Inside a seam welder's column, the rear end of a live copper bar weighing 41 kg needs a seat; its front end hangs separately, but the seat should bear the whole 400 N. Taking x from the centre plane, y back from the column's front face and z from the floor, the column's walls have their inner faces at x ±315.5, and the bar's insulating sheet presents its rear face at y 50.5, with two M12 screws at x ±40, z 1,020. The bar is flat only up to z 1,049 and a live foil link rises behind it, so the room is z 990 to 1,049 and y 50.5 to 72; 30 are needed a year.

The bar's end has to be held in the middle of a column 631 mm wide inside, so the simplest seat is a beam from wall to wall. I make it a flat S235 plate, 630.9 x 50 x 19.05 mm, laser-cut, tapped and welded to both walls.

It stands on edge, because the load is vertical. Taken as simply supported, each screw puts 200 N on it, 275 mm from the wall: 200 x 275 / (19.05 x 50² / 6) = 7 MPa.

The 50 mm height stays on the flat part of the bar and above the foil link. The 19.05 mm thickness gives the two M12 threads about 1.6 diameters of depth, so the screws need no nuts in the narrow space behind. It also ends at y 69.6, inside the 72 mm limit.

The model, in FreeCAD:

```python
"""Bar beam. From wall to wall of the column: it carries the copper bar's rear end.

Drawn about its own middle: x runs as in the column, y points up from the screws' height (z 1,020 there),
and z points forward from the beam's rear face (y 69.6 there).
"""

import FreeCAD as App
import Part
from FreeCAD import Vector

SIDES = (1, -1)

T10 = 9.53
T19 = 19.05
COL_W = 650
COL_IN = COL_W / 2 - T10
BAR_SCREW_X = 40
BEAM_H = 50


def bar_rows(rows):
    return [(s * BAR_SCREW_X, row) for row in rows for s in SIDES]


size = (2 * COL_IN, BEAM_H)
t = T19
holes = bar_rows([0])
d = 12

beam = Part.makeBox(size[0], size[1], t, Vector(-size[0] / 2, -size[1] / 2, 0))
drills = [Part.makeCylinder(d / 2, t + 2, Vector(x, y, -1)) for x, y in holes]

result = beam.cut(drills)
Part.show(result)
```
